- Rear cover of an air-cooled spindle: guards a fan and live solder joints, lets in cooling air, and carries the power socket.
- Datum: rear end of the steel body tube, measured rearward.
- Tube: Ø65, with its last 2.5 mm turned down to Ø64. The cover must hide this joint without resting on the tube.
- Air guide: a flat plastic face at +5, which is the seat. Four M3 cap screws, heads Ø5.5 x 3, pass it on radius 28.5, 90° apart.
- Wires on that face: three leads in one Ø4 sleeve, centred on radius 20.5 where it passes the M3 screws, and four loose wires of Ø1.6, which pass the screws within radius 23.7.
- Socket: body Ø20, flange 26 square and 2.5 thick, sitting on the outside. Four 2.9 x 9.5 tapping screws on radius 14, in line with the M3 screws. Solder joints reach 6 behind the flange.
- Air: 5 l/s, 500 mm² of inlet or more. No finger may reach in.
- Room: Ø75, to +25.
- 3,000 a year.

The seat is the air guide, not the tube, so four wells of Ø8.6 reach down to +5 and the screws clamp there. The rim, Ø67 outside and 64.5 inside, laps over the tube's neck and stays 0.5 clear endways; if it touched first, the screws would bend the cover.

The end wall is at +18. This leaves 11 mm inside for the solder joints and the wires below them. Twelve curved slots in it, 3 wide, give about 700 mm² and keep fingers out. They lie between the screw wells and outside the socket's flange.

The socket's screws go into bosses with 2.3 holes, 8 deep. The screws reach 7 mm in. The holes are blind, so no screw tip can touch a wire, and the bosses end 3.9 above the seat, so the loose wires slide under them. The Ø4 sleeve is too thick for that: it passes between the bosses, which end at radius 17, and the wells, which begin at 24.2. The loose wires clear the wells by only 0.5, so see that none lies under a well before the screws are tightened.

Glass-filled nylon in V0 grade suits live parts. The end and side walls are 2 mm, the rim 1.25; the sides have 1° draft, and nothing undercuts the mould.

The model, in CadQuery:

```python
"""Cowl.

z = 0 is the rim's open edge, 2 mm forward of the tube's rear end, and z points rearward.
Sizes that end in _AT are stations, measured rearward from the tube's front end.
"""

from math import cos, radians, sin, tan
import cadquery as cq

LENGTH = 188
FACE_GAP = 0.5  # between faces that must stay apart
SCREW_HOLE = 3.4
HEAD_ROOM = 6
SCREW_N, SCREW_R = 4, 28.5
SLEEVE_L = 160
REAR_W = 8
BOSS_L = 10
TAIL_END = 17
STACK_L = 70
CUFF = 2.5
COIL_L = 17
COIL_GAP = 2.5  # from the motor's winding to the housing at either end
STACK_AT = TAIL_END + COIL_GAP + COIL_L + CUFF
COIL_END_AT = STACK_AT + STACK_L + CUFF + COIL_L
REAR_LIP_T = 2
SPRING_H = 1.4
WASHER_T = 1.6
REAR_AT = COIL_END_AT + COIL_GAP
SPRING_AT = REAR_AT + REAR_LIP_T
WASHER_AT = SPRING_AT + SPRING_H
REAR_BEARING_AT = WASHER_AT + WASHER_T
BOLT_FLANGE_T = 3
FAN_H = 7.5
BOLT_AT = REAR_BEARING_AT + 2 * REAR_W
FAN_AT = BOLT_AT + BOLT_FLANGE_T
DRAFT = 1
SHROUD_T = 1.5
FAN_GAP = 1
SHROUD_AT = FAN_AT + FAN_H + FAN_GAP
COWL_D, COWL_L, COWL_FILLET = 67, 20, 0.8
COWL_WALL, COWL_LAP_D, COWL_BOSS_D = 2, 64.5, 8.6
VENT_W, VENT_ARC, VENT_RADII = 3, 45, (17, 22, 27)
SOCKET_BOSS_D, SOCKET_BOSS_HOLE, SOCKET_BOSS_DEEP = 6, 2.3, 8
COWL_AT = LENGTH - BOSS_L - COWL_L
COWL_LAP = SLEEVE_L + FACE_GAP - COWL_AT
COWL_SEAT_AT = SHROUD_AT + SHROUD_T  # the cowl bears on the air guide, clear of the tube
SOCKET_HOLE = 20.2
SOCKET_SCREW_R = 14

seat, roof = COWL_SEAT_AT - COWL_AT, COWL_L - COWL_WALL
boss_h = SOCKET_BOSS_DEEP + SOCKET_BOSS_HOLE / 2
lean = (roof - seat) * tan(radians(DRAFT))


def level(z):
    """A workplane across the axis at height z."""
    return cq.Workplane("XY", origin=(0, 0, z))


def ring(r, z):
    """The screw places on radius r at height z."""
    return level(z).polarArray(r, 0, 360, SCREW_N)


def cones(r, d, z, h):
    """A cone at each screw place, wider by the lean at its top."""
    cone = cq.Solid.makeCone(d / 2, d / 2 + lean, h)
    return ring(r, z).eachpoint(lambda loc: cone.moved(loc), True)


def vent(r):
    """An arc slot through the roof, centred on +x."""
    a, w = radians(VENT_ARC / 2), VENT_W / 2
    c, s = cos(a), sin(a)
    inner, outer = r - w, r + w
    return (
        level(roof)
        .moveTo(outer * c, -outer * s)
        .threePointArc((outer, 0), (outer * c, outer * s))
        .threePointArc((r * c - w * s, r * s + w * c), (inner * c, inner * s))
        .threePointArc((inner, 0), (inner * c, -inner * s))
        .threePointArc((r * c - w * s, -r * s - w * c), (outer * c, -outer * s))
        .close()
        .extrude(COWL_WALL)
    )


cavity = (
    level(COWL_LAP)
    .circle(COWL_D / 2 - COWL_WALL)
    .extrude(roof - COWL_LAP, taper=DRAFT)
    .faces(">Z")
    .edges()
    .fillet(COWL_WALL / 4)
)
cowl = (
    cq.Workplane("XY")
    .circle(COWL_D / 2)
    .extrude(COWL_L, taper=DRAFT)
    .faces(">Z")
    .edges()
    .fillet(COWL_FILLET)
    .cut(level(0).circle(COWL_LAP_D / 2).extrude(COWL_LAP))
    .cut(cavity)
)

# wells for the screw heads
cowl = (
    cowl.union(cones(SCREW_R, COWL_BOSS_D, seat, roof - seat))
    .cut(ring(SCREW_R, seat).circle(SCREW_HOLE / 2).extrude(COWL_WALL))
    .cut(cones(SCREW_R, HEAD_ROOM, seat + COWL_WALL, roof - seat))
)

# blind bosses for the socket's screws
cowl = cowl.union(cones(SOCKET_SCREW_R, SOCKET_BOSS_D, COWL_L - boss_h, boss_h)).cut(
    ring(SOCKET_SCREW_R, COWL_L - SOCKET_BOSS_DEEP)
    .circle(SOCKET_BOSS_HOLE / 2)
    .extrude(SOCKET_BOSS_DEEP)
)

cowl = cowl.cut(level(roof).circle(SOCKET_HOLE / 2).extrude(COWL_WALL))
for r in VENT_RADII:
    slot = vent(r)
    for i in range(SCREW_N):
        cowl = cowl.cut(slot.rotate((0, 0, 0), (0, 0, 1), (i + 0.5) * 360 / SCREW_N))

result = cowl
```
